We need the seat that carries a robot's lifting leg inside its welded steel hull. Datum: hull centreline, below the leg's axis, on your top face; x across, y along.

- Hull side walls: outer faces at x = ±228, 4.76 thick; they can be slotted.
- The leg's two feet, 15 wide and 160 long, stand at x = ±75.5. Each takes M10 screws from below at y = ±22 and ±66, and an 8 mm dowel at y = 0.
- A rain trough is sealed on top by 18 M4 screws reaching 9.5 deep: x = ±96 at y = 0, ±46, ±92; x = ±20, ±58 at y = ±92.
- Cable grommet for a 26 hole at (-45, 25); M12 drain tail at (40, 0).

Load: 3.5 kN down, shared by the feet, and 1,200 N m about x, all through the foot at +75.5. Water stands on top; electrics lie below. 40 a year.

The seat bridges the hull, so a flat plate does it: S235, because it is welded to a steel hull, laser-cut, then drilled, tapped and reamed.

The 1,200 N m enters at one foot and twists the plate. The nearer wall takes two thirds, 800 N m. At 200 × 19.05 mm that gives 800,000 / (0.313 × 200 × 19.05²) = 35 MPa. The weight bends it by about 30 MPa at the row of foot holes. Both are low for S235, so the plate is strong enough. It isn't rigid: over the 152 mm from foot to wall, 800 N m twists it by 800,000 × 152 / (80,000 × 0.313 × 200 × 19.05³) = 0.0035 rad, or 0.2°. That sways the leg by 3.5 mm for each metre of height.

The plate is 464 long and stands 4 mm out of each wall, which leaves an edge for a fillet weld outside.

Foot screws pass through 11 mm holes; the two dowel holes are reamed to 7.98 for a press fit and set the leg's position. The M4 threads are blind: drilled 12.3 deep, they leave more than 6 mm of steel, so trough water can't follow an M4 screw to the electrics. All other holes go right through. The feet must therefore be bedded in flange sealant, the grommet filled with sealing compound round its cables, and the drain tail's thread sealed.

The part in CadQuery (millimetres):

```python
"""Pedestal. z = 0 on its underside, y = 0 at the middle of the hull's length: the brief's datum lies at y = -232, z = 19.05. Its ends stand out through the hull's sides."""

import cadquery as cq

BASE_Y = -232
SIDES = {1: "left", -1: "right"}

PITCH = {2.5: 0.45, 3: 0.5, 4: 0.7, 5: 0.8, 6: 1, 8: 1.25, 10: 1.5, 12: 1.75}
CORE = {2.5: 2.05, 3: 2.5, 4: 3.3, 5: 4.2, 6: 5, 8: 6.8, 10: 8.5, 12: 10.2}  # tap drills
CLEAR = {2.5: 2.9, 3: 3.4, 4: 4.5, 5: 5.5, 6: 6.6, 8: 9, 10: 11, 12: 13.5}  # ISO 273 medium
TIGHT = 0.02


def tapped(body, points, m, screw_depth):
    """Blind thread for a screw that reaches so deep: the tap runs two pitches further, and the drill two more."""
    depth = round(screw_depth + 2 * PITCH[m], 1)
    return body.pushPoints(points).cboreHole(CORE[m], m, depth, depth + 2 * PITCH[m])


INNER_PLATE = (68, 83)
BRACKET_BOLTS = (-66, -22, 22, 66)
BRACKET_DOWEL = (8, 20)
HULL_HALF = 228
PEDESTAL_T, PEDESTAL_HALF = 19.05, 100
WELL_T = 1.52
GASKET_GAP = 1.6
CLAMP_T = 3.42
WELL_SCREWS = [(x, BASE_Y + y) for x in (-96, 96) for y in (-92, -46, 0, 46, 92)] + [(x, BASE_Y + y) for x in (-58, -20, 20, 58) for y in (-92, 92)]
DRAIN_AT = (40, BASE_Y)
TRUNK_WAY = (-45, BASE_Y + 25)
LEAD_WAY_D = 26
BRACKET_HOLES = [(s * sum(INNER_PLATE) / 2, BASE_Y + y) for s in SIDES for y in BRACKET_BOLTS]
BRACKET_DOWELS = [(s * sum(INNER_PLATE) / 2, BASE_Y) for s in SIDES]

plate = (
    cq.Workplane("XY")
    .center(0, BASE_Y)
    .rect(2 * (HULL_HALF + 4), 2 * PEDESTAL_HALF)
    .extrude(PEDESTAL_T)
    .faces(">Z")
    .workplane(origin=(0, 0, PEDESTAL_T))
    .pushPoints(BRACKET_HOLES)
    .hole(CLEAR[10])
    .pushPoints(BRACKET_DOWELS)
    .hole(BRACKET_DOWEL[0] - TIGHT)
    .pushPoints([TRUNK_WAY])
    .hole(LEAD_WAY_D)
    .pushPoints([DRAIN_AT])
    .hole(12)
)
plate = tapped(plate, WELL_SCREWS, 4, 16 - CLAMP_T - WELL_T - GASKET_GAP)

result = plate
```
